Parts queue on a feed track and push sideways, with up to 12 N, against a finger that moves in and out 12.7 mm at up to 1 m/s. Design that finger. It sits on the end of a steel bar 7.96 mm wide and 7.94 mm high, whose top and front end are flat, with a 0.7 mm chamfer between them. Two M4 threads run down from the bar's top, 4.5 and 18 mm back from its end. The screws are 10 mm long, with 1.2 mm spring washers 7.8 mm across. The tip must stand at least 6 mm ahead of the bar's end and cover the bar's full height. When the bar is back, the housing's front is 30.3 mm behind the bar's end. Use is dry and indoors, and the parts rub the finger all day. 800 are needed each year.

Rubbing parts decide the material: C45, milled from bar, hardened to about 45 HRC and blackened.

The shape is an L. A strip 22 mm long and 3.4 mm thick lies under both screws, and a 7 mm leg hangs down over the bar's end to its lower face. The leg meets the queue and gives the tip its reach. Being solid, it hardly notices 12 N.

The strip ends 8.3 mm short of the housing when the bar is back. At 3.4 mm thick it lets the 10 mm screws enter the bar by 5.4 mm, after the washer. Their holes are 4.3 mm.

The inside corner has a 0.5 mm radius, because a sharp one could crack in the quench. The bar's 0.7 mm chamfer clears it, so both faces seat fully. Top and bottom edges are broken by 0.25 mm. The queue slides off over one of the leg's two upright front edges each time the finger draws back, and a sharp one in hardened steel would scrape the parts. Both therefore have a 0.5 mm radius, which leaves 6.5 mm of flat side ahead of the bar.

The part in FreeCAD (millimetres):

```python
"""Finger. Its origin is the middle of the inside corner, which meets the bar's top and end."""

import FreeCAD as App
import Part
from FreeCAD import Vector

CHANNEL = 8
SCREW_CLEAR = 4.3
SLIDE_H = CHANNEL - 0.06
FINGER_W, FINGER_STRIP_L, FINGER_STRIP_H, FINGER_LEG = 8, 22, 3.4, 7
FINGER_EDGE, FINGER_ROOT = 0.25, 0.5  # the radius in the corner keeps it from cracking in the quench
FINGER_FRONT = 0.5  # radius on the leg's upright front edges, which the queue slides over
TOOL_FIRST, TOOL_PITCH = 4.5, 13.5
TOOL_XS = [-TOOL_FIRST - TOOL_PITCH, -TOOL_FIRST]

corner = Vector(-FINGER_STRIP_L, -FINGER_W / 2, -SLIDE_H)
finger = Part.makeBox(FINGER_STRIP_L + FINGER_LEG, FINGER_W, SLIDE_H + FINGER_STRIP_H, corner)
front = [e for e in finger.Edges if e.BoundBox.ZLength > SLIDE_H and e.CenterOfMass.x > 0]
finger = finger.makeFillet(FINGER_FRONT, front)
top = [e for e in finger.Edges if e.CenterOfMass.z > FINGER_STRIP_H - 0.01]
finger = finger.makeChamfer(FINGER_EDGE, top)

finger = finger.cut(Part.makeBox(FINGER_STRIP_L, FINGER_W, SLIDE_H, corner))
bottom = [e for e in finger.Edges if e.CenterOfMass.z < -SLIDE_H + 0.01]
finger = finger.makeChamfer(FINGER_EDGE, bottom)
root = [e for e in finger.Edges if e.CenterOfMass.Length < 0.01]
finger = finger.makeFillet(FINGER_ROOT, root)

for x in TOOL_XS:
    finger = finger.cut(Part.makeCylinder(SCREW_CLEAR / 2, FINGER_STRIP_H + 2, Vector(x, 0, -1)))

result = finger
Part.show(result)
```
